- The part sits in the oil reservoir of a small hydraulic cylinder. It must give way when the piston rod enters and displaces oil, and recover when the rod leaves.
- Rod: 10 mm diameter, 82 mm stroke, so 6.4 cm³ to take up.
- Heights count from the cylinder's lower pin.
- Inner wall of the reservoir: a tube of 28 mm outside diameter, from 30 to 155 mm.
- Outer wall: 35 mm bore.
- Oil enters by two 6.2 mm ways at 24 mm and leaves by four 4 mm holes at 148 mm. Neither may be covered, and oil must pass freely between them.
- Always immersed in thin mineral hydraulic oil.
- Needed: 100 a year.

The reservoir has to hold something compressible that recovers by itself. Closed-cell nitrile foam withstands the oil and keeps its gas.

A 3 mm sheet is cut to a rectangle and rolled round the 28 mm tube. It stands 34 mm across in the 35 mm bore. It covers 300 degrees, and the open 60 degrees form a channel for the oil along the full length. Its inner face is glued to the tube with an oil-resistant nitrile contact adhesive. Left loose, the sheet would spring open and float up over the upper holes.

The sleeve runs from 32 to 140 mm. That leaves about 5 mm to the edge of the lower oil ways and 6 mm to the edge of the upper holes. Its volume is 243 mm² × 108 mm = 26 cm³, so the rod's 6.4 cm³ squeezes it by about a quarter.

A flat blank of about 81 × 108 mm needs no mould.

CAD program (build123d, mm):

```python
"""Reservoir sleeve."""

from build123d import *

PRESSURE_TUBE_D = 28
FOAM_Z = (32, 140)
FOAM_T, FOAM_ANGLE = 3, 300
radius = PRESSURE_TUBE_D / 2 + FOAM_T
thick = FOAM_T
angle = FOAM_ANGLE
heights = FOAM_Z

with BuildPart() as sheet:
    with BuildSketch(Plane.XZ.rotated((0, 0, -angle / 2))):
        with Locations((radius, heights[0])):
            Rectangle(thick, heights[1] - heights[0], align=(Align.MAX, Align.MIN))
    revolve(axis=Axis.Z, revolution_arc=angle)

result = sheet.part
```
